Inside a toy rover's gearbox, this part takes the drive from the gear on the axle and passes it on, faster, to the next shaft.

Depths are measured from the gearbox's middle plane.
- Driven by: an acetal gear, 30 teeth, module 0.5, shift −0.3, from depth 6.7 to 10.7; centres 10.5 mm apart; ratio 2.5.
- Drives: an acetal pinion, 12 teeth, module 0.5, shift +0.3, from depth 2.8 to 6.0; centres 11 mm apart; ratio 32:12.
- Shaft: 2 mm steel, knurled to 2.16 mm, with a 3.4 mm shoulder at depth 11.2, against which the part is pressed.
- Torque 40 N mm at most; about 1,200 rpm, lightly greased.
- The case leaves a radius of 9.1 mm.
- Yearly need: 100,000.

Both meshes turn together, so wheel and pinion are one moulding. Both mates are acetal; I choose PA6, because unlike plastics wear each other less.

The ratios give a 12-tooth pinion and a 32-tooth wheel. Twelve teeth would be undercut at their roots. A shift of +0.3 just avoids that, since (17 − 12)/17 = 0.29. The wheel is shifted by −0.3 to suit its own mate.

The pinion carries 40/3 = 13 N, about 22 MPa on the 4 mm that mesh. It is 5.7 mm long: it reaches from the shoulder to the wheel, and overlaps its mate at both ends, so small errors in depth do no harm. The wheel carries only 40/8 = 5 N, and 2 mm of face is enough.

The bore is 1.96 mm, tight for 7.3 mm, with a cone at the mouth. Pressed down to the shoulder, the part needs no gauge for its depth.

CAD program (FreeCAD, mm):

```python
"""Input gear. z = 0 is the gearbox's middle plane, and depth runs toward -z."""

import FreeCAD as App
import Part
from FreeCAD import Vector
from math import acos, cos, pi, radians, sin, tan

TIGHT = 0.04  # a bore under its shaft, whose knurl stands 0.16 over size
LEAD = 0.4  # chamfer that leads a part into its seat
MODULE, PINION, WHEELS, SHIFT, BACKLASH = 0.5, 12, (30, 32, 36), 0.3, 0.08
SHAFT_D = 2
SPACER_BORE = 2.3
GEAR_LEVELS = (-10.7, -5.5, -2.8, -0.2)  # where each stage's wheel, and last the flywheel, begins
GEAR_FACES, PINION_SPARE = (4, 2, 1.5), 0.5
SHOULDER_TOP_Z = GEAR_LEVELS[0] - PINION_SPARE  # each gear is pressed down to its shaft's shoulder


def teeth(z, count):
    """An involute spur gear's outline at height z. A wheel has a tooth on +x, a pinion a gap."""
    # each flank is one arc through two points of the involute, at tip and mid-height, and one at the root,
    # which lies inside the base circle, radially below the involute's start
    shift, start = (SHIFT, pi / count) if count == PINION else (-SHIFT, 0)
    pitch_r, pressure = MODULE * count / 2, radians(20)
    base_r = pitch_r * cos(pressure)
    root_r = pitch_r + MODULE * (shift - 1.25)
    tip_r = pitch_r + MODULE * (shift + 0.95)
    mid_r = (root_r + tip_r) / 2
    thickness = MODULE * (pi / 2 + 2 * shift * tan(pressure)) - BACKLASH / 2

    def involute(angle):
        return tan(angle) - angle

    def half(r):
        return thickness / (2 * pitch_r) + involute(pressure) - involute(acos(min(base_r / r, 1)))

    def point(r, angle):
        return Vector(r * cos(angle), r * sin(angle), z)

    edges = []
    for k in range(count):
        mid = start + 2 * pi * k / count
        rise = [point(r, mid - half(r)) for r in (root_r, mid_r, tip_r)]
        fall = [point(r, mid + half(r)) for r in (tip_r, mid_r, root_r)]
        next_root = point(root_r, mid + 2 * pi / count - half(root_r))
        edges += [
            Part.Arc(*rise).toShape(),
            Part.LineSegment(rise[-1], fall[0]).toShape(),
            Part.Arc(*fall).toShape(),
            Part.LineSegment(fall[-1], next_root).toShape(),
        ]
    return Part.Face(Part.Wire(edges))


def shaft_seat(foot, top):
    """A gear's bore: tight from foot to top, with a lead-in at the foot."""
    r, wide = (SHAFT_D - TIGHT) / 2, SPACER_BORE / 2
    lead_in = Part.makeCone(wide + 0.15, r, LEAD, Vector(0, 0, foot))
    bore = Part.makeCylinder(r, top - foot - LEAD, Vector(0, 0, foot + LEAD))
    return lead_in.fuse(bore)


def make_input_gear():
    """The wheel of one stage on the pinion of the stage before."""
    z = GEAR_LEVELS[1]
    wheel = teeth(z, WHEELS[1]).extrude(Vector(0, 0, GEAR_FACES[1]))
    pinion = teeth(SHOULDER_TOP_Z, PINION).extrude(Vector(0, 0, z - SHOULDER_TOP_Z))
    gear = wheel.fuse(pinion).removeSplitter()
    return gear.cut(shaft_seat(SHOULDER_TOP_Z, z + GEAR_FACES[1]))


result = make_input_gear()
Part.show(result)
```
